- Carries two sprung jaws that hold a hanging SK50 tool by its flange groove; 12 a year.
- It sits on a slide. Heights count from the slide's top, lengths forward from the swivel axis.
- Slide: 132 mm wide, M12 threads 52 mm to either side, at -35 and -145.
- Tool axis at 180. Flange 97.5 mm across, groove's middle at height 34.1. Its drive slot is 25.7 mm wide, with its floor up to 37.7 mm from the tool's axis, and must keep the tool's angle.
- Jaws: 8 mm thick, at the groove's height. They turn on shoulder screws (16 mm shoulder, 16.2 long, M12) at 55, 45 mm to either side.
- Empty, the jaws close on a stop 25.2 mm wide, 75 to 95 mm from the tool's axis.
- A spring, 32 mm thick, lies across at 10, at the groove's height.
- Vertical force at the tool: 1.5 kN.

Plate, key and jaw stop must agree closely, so they are milled as one piece from C45 flat bar, on both sides.

The plate is 140 x 260 x 30 mm. It ends 90 mm short of the tool's axis, clear of the flange. Four M12 screws hold it, with their heads sunk.

A rib on top, 25.2 mm wide and 8 mm high, does two jobs. Its flanks are the stop for the empty jaws. Its nose reaches 51 mm past the plate into the tool's drive slot, with 0.5 mm of play and a tapered lead-in, and ends 39 mm from the tool's axis.

The jaws lie 0.1 mm above the plate. Their pivots' shoulders sit 8 mm deep in it.

The spring needs a trough 12.9 mm deep, which leaves 17.1 mm. That is the weakest section: 1.5 kN x 188 mm / 6,820 mm3 = 41 N/mm2.

CAD program (FreeCAD, mm):

```python
"""Handler fork. Carries a pair of jaws on top, and a key with a lead-in.

The origin lies on the swivel's axis, at its foot: the slide's top is at z = 266, and forward is -y.
"""

import FreeCAD as App
import Part
from FreeCAD import Vector

X, Y, Z = Vector(1, 0, 0), Vector(0, 1, 0), Vector(0, 0, 1)


def grid(xs, ys, zs):
    """Every point with one of the xs, ys and zs; each may be a single number."""
    xs, ys, zs = (v if isinstance(v, (list, tuple)) else [v] for v in (xs, ys, zs))
    return [Vector(x, y, z) for x in xs for y in ys for z in zs]


def about(middle, size):
    return middle - size / 2, middle + size / 2


CLEARANCE = {5: 5.5, 6: 6.6, 8: 9, 10: 11, 12: 13.5, 16: 17.5, 20: 22, 24: 26, 30: 33}
HEAD = {5: 8.5, 6: 10, 8: 13, 10: 16, 12: 18, 16: 24, 20: 30, 24: 36, 30: 45}
TOOL_KEY = (25.2, 39)
JAW_PIVOT = Vector(-125, 45, 0)
JAW_PIVOT_D = 16
JAW_PIVOT_L = 16.2
JAW_PLAY = 0.1
JAW_SPRING = (6, 32, 11, 126)
JAWS, FORK_T = {"Gripper": (16, -222), "Fork": (8, -170)}, 30
SWIVEL = (180, 200)  # rotary actuator: diameter and height
TOOL_OFFSET = 320
REACH = 140
REACH_Y, REACH_Z = (-110, 170), (SWIVEL[1] + 30, SWIVEL[1] + 66)  # the slide's ends, its underside and its top
FORK_JAWS = App.Placement(
    Vector(0, REACH - TOOL_OFFSET, REACH_Z[1] + FORK_T + JAW_PLAY + JAWS["Fork"][0] / 2),
    App.Rotation(Z, -90),
)
# diameter; grip: the thickness clamped; seats: where the heads bear
FORK_BOLTS = (12, 18, grid((-52, 52), (35, 145), REACH_Z[1] + 18))


def block(x, y, z):
    """A box between the limits x, y and z."""
    return Part.makeBox(x[1] - x[0], y[1] - y[0], z[1] - z[0], Vector(x[0], y[0], z[0]))


def rods(d, starts, way, length):
    """A cylinder from each start."""
    return [Part.makeCylinder(d / 2, length, start, way) for start in starts]


def jaw_pivots(z):
    return grid(JAW_PIVOT.x, about(0, 2 * JAW_PIVOT.y), z)


(thick, spring), (wide, near), coil, axis, seat = JAWS["Fork"], TOOL_KEY, JAW_SPRING[1], FORK_JAWS.Base, REACH_Z[1] + FORK_T
pivots = [FORK_JAWS.multVec(at) for at in jaw_pivots(thick / 2 + JAW_PLAY)]
key = [(wide / 2, axis.y + 140), (wide / 2, axis.y + near + 4), (wide / 2 - 2, axis.y + near)]

fork = block((-70, 70), (axis.y + 90, REACH_Y[1]), (REACH_Z[1], seat))
fork = fork.makeFillet(10, [e for e in fork.Edges if e.BoundBox.ZLength > FORK_T / 2])

corners = [Vector(x, y, seat) for x, y in key + [(-x, y) for x, y in key[::-1]]]
tongue = Part.Face(Part.makePolygon(corners + corners[:1])).extrude(Z * thick)
fork = fork.fuse(tongue).removeSplitter()

fork = fork.cut(block((-70, 70), about(axis.y - spring, coil + 4), about(axis.z, coil + 2)))

d, grip, seats = FORK_BOLTS
holes = rods(JAW_PIVOT_D, pivots, -Z, JAW_PIVOT_L)
holes += rods(12, pivots, -Z, 2 * FORK_T)
holes += rods(CLEARANCE[d], seats, -Z, grip)
holes += rods(HEAD[d] + 2, seats, Z, FORK_T)
for hole in holes:
    fork = fork.cut(hole)

result = fork.removeSplitter()
Part.show(result)
```
